Design the upright wall that divides a wire feeder into wire bay and mains bay; 400 a year. Millimetres: x from the case's middle toward the mains bay, y from its front, z from the shelf.

The wire-side face is at x = 22. The wall meets the floor at z = 21.5, the top at 399, the front at y = 1.5 and the rear at 558.5. Above z = 240 the front leans back 32°; keep 36 behind it free for the keypad. The handle, 28 wide at x = 0, lifts 400 N on M6 screws at y = 252 and 410. The spool weighs 200 N, 65.5 off the wall. A 60 gearbox, kept off earth, passes through at 98/86.3.

Fixings, y/z: spool plate M5 357,413/117,323; supplies M3 142,241/187,265; driver M4 42/52.5,139.5; controller M4 324,333.5,526.5/198,250; ducts M4 171,501/79.5,380.5, 545.5/100,360 and 74.5/165,235; earth M4 480/46; lead clip 4.8 137.5/119.5; keypad shield M4 76/275, 120/345; handle bracket M4 284,378/355.

Two loads shape this wall. The spool's 200 N at 65.5 mm makes 13.1 N·m. Over stud rows 206 mm apart that is only 64 N a row, so 1.5 mm sheet should do; its sag is to be tested. The handle's 400 N acts 22 mm beside the wall; the top flange therefore runs across to x = -14, under the handle's full width, where the bracket can back it.

I use DC01, laser-cut with all its holes, folded, welded into the chassis and powder-coated. The foot turns 22 mm into the mains bay for welding to the floor, and the rear edge turns 22 mm the other way.

The upper front corner is cut parallel to the sloping front, 36 mm behind it, so that the keypad's board can cross both bays. The gearbox gets a 66 mm window, which leaves 3 mm of air all round.

Spool plate, ducts and earth have holes for pressed-in studs. Driver and controller have eight 5.4 mm holes for M4 clinch nuts.

The model, in OpenSCAD:

```openscad
// Partition. Divides the wire bay from the electric bay, and carries spool, handle and control gear.

$fn = 96;
eps = 0.01;

// clearance holes
CLEAR_3 = 3.4;
CLEAR_4 = 4.5;
CLEAR_6 = 6.6;
CLINCH_4 = 5.4;  // hole
CASE_L = 560;
CASE_H = 400;
FOOT_H = 20;
T = 1.5;  // black chassis
SKIN = 1.0;  // red covers
KNEE_Z = 240;  // the front leans back above the knee
SLOPE = 32;
RETURN = 22;  // flanges of the chassis
FLOOR_Z = FOOT_H + T;
DECK_Z = CASE_H - SKIN;
RAIL_Y = [125, CASE_L - RETURN];
WALL_X = 22;  // wire-bay face of the partition
BAY_X = WALL_X + T;
HANDLE_Y = 331;
HANDLE_W = 28;
HANDLE_BOLTS = 158;
HANGER_SCREWS = [for (s = [-1, 1]) [HANDLE_Y + s * 47, 355]];
BOARD_ROOM = 36;
SHIELD_SCREWS_AT = [46, [275, 345]];
WIRE_Z = 122;
FEED_Y = 98;
ROLL_D = 30;
ROLL_U = 28;
WIRE_SUNK = 0.3;  // the guides' axis under the rolls' rim: every size of wire runs within 0.2 of it
ROLL_V = WIRE_SUNK - ROLL_D / 2;
MODULE = 1;
GEAR_TEETH = 42;
PINION_TEETH = 28;
PINION_V = ROLL_V - sqrt(pow(MODULE * (GEAR_TEETH + PINION_TEETH) / 2, 2) - pow(ROLL_U, 2));
MOTOR_WINDOW = 66;
HUB = [385, 220];
SHAFT_STUDS = [for (x = [-28, 28], y = [-103, 103]) [x, y]];
SUPPLIES_AT = [[110, 147], [209, 147]];
SUPPLY_SCREWS = [[32, 40], [32, 118]];
BOX = [180, 100, 35];
BOX_AT = [340, 174];
BOX_SCREWS = [for (x = [-16, -6.5, BOX[0] + 6.5], y = [24, 76]) [x, y]];
MARKER_L = 22;  // white sleeves behind the terminals
FORK_L = 11;
MAINS_LEAN = [5, 4, 3];
// their front ends stop short of keypad and motor
LONG_DUCT = 390;
REAR_DUCT = 320;
FRONT_DUCT = 130;
DUCTS = [
    [LONG_DUCT, [336, 380.5], 0],
    [LONG_DUCT, [336, 79.5], 0],
    [REAR_DUCT, [545.5, 230], 90],
    [FRONT_DUCT, [74.5, 200], 90]
];
DRIVER_AT = [42, 96];
DRIVER_HOLES = 87;
EARTH_AT = [480, 46];
SUPPLY_TERMINALS = [for (k = [0:6]) [14 + 9.5 * k, 5.5]];  // L, N, earth, and the outputs
TIE_AT = SUPPLIES_AT[0] + SUPPLY_TERMINALS[1] + [MAINS_LEAN[1], -FORK_L - MARKER_L];
TIE_HOLE = 4.8;

// The y of a point that lies so deep behind the sloped front.
function behind_front(depth, z) = (z - KNEE_Z) * tan(SLOPE) + depth / cos(SLOPE);

function duct_studs(length, centre, turn) =
    [for (s = [-1, 1]) centre + s * (length / 2 - 30) * [cos(turn), sin(turn)]];

DRIVER_SCREWS = [for (s = [-1, 1]) DRIVER_AT + [0, s * DRIVER_HOLES / 2]];
SHIELD_SCREWS = [for (z = SHIELD_SCREWS_AT[1]) [behind_front(SHIELD_SCREWS_AT[0], z), z]];

low = FLOOR_Z + 2 * T;
top = DECK_Z - 2 * T;
rear = CASE_L - 3 * T;
notch = KNEE_Z - 16;

// A bend of inner radius T and its straight leg.
// The sheet comes in along +y with its outer face at x = 0; the leg runs along +x.
module flange(length, leg) {
    step = 360 / $fn;
    linear_extrude(length)
        polygon(concat(
            [[0, -eps]],
            [for (a = [0:step:90]) 2 * T * [1 - cos(a), sin(a)]],
            [[2 * T + leg, 2 * T], [2 * T + leg, T]],
            [for (a = [90:-step:0]) [2 * T - T * cos(a), T * sin(a)]],
            [[T, -eps]]
        ));
}

module holes(spots, d) {
    for (p = spots)
        translate(p) circle(d = d);
}

// side view, in (y, z)
module sheet() {
    difference() {
        polygon([
            [T, low], [rear, low], [rear, top],
            [behind_front(BOARD_ROOM, top), top],
            [behind_front(BOARD_ROOM, notch), notch],
            [T, notch]
        ]);
        holes([[FEED_Y, WIRE_Z + PINION_V]], MOTOR_WINDOW);
        holes([for (p = SHAFT_STUDS) HUB + p], 5);
        holes([EARTH_AT], 4);
        holes([TIE_AT], TIE_HOLE);
        holes([for (at = SUPPLIES_AT, p = SUPPLY_SCREWS) at + p], CLEAR_3);
        holes(concat(HANGER_SCREWS, SHIELD_SCREWS), CLEAR_4);
        holes(DRIVER_SCREWS, CLINCH_4);
        holes([for (p = BOX_SCREWS) BOX_AT + p], CLINCH_4);
        for (duct = DUCTS)
            holes(duct_studs(duct[0], duct[1], duct[2]), 4);
    }
}

module wall() {
    front = behind_front(BOARD_ROOM, top) + 2;
    difference() {
        union() {
            translate([WALL_X, 0, 0])
                rotate([90, 0, 90])
                    linear_extrude(T) sheet();
            // floor
            translate([WALL_X, 5, low])
                rotate([-90, 0, 0])
                    flange(rear - 2 - 5, RETURN - 2 * T);
            // rear
            translate([BAY_X, rear, low + 2])
                mirror([1, 0, 0])
                    flange(top - low - 4, RETURN - 2 * T);
            // deck, under the handle
            translate([BAY_X, front, top])
                rotate([-90, 180, 0])
                    flange(RAIL_Y[1] - 1 - front, BAY_X - 2 * T + HANDLE_W / 2);
        }
        for (s = [-1, 1])
            translate([0, HANDLE_Y + s * HANDLE_BOLTS / 2, DECK_Z - T - eps])
                cylinder(d = CLEAR_6, h = T + 2 * eps);
    }
}

wall();
```
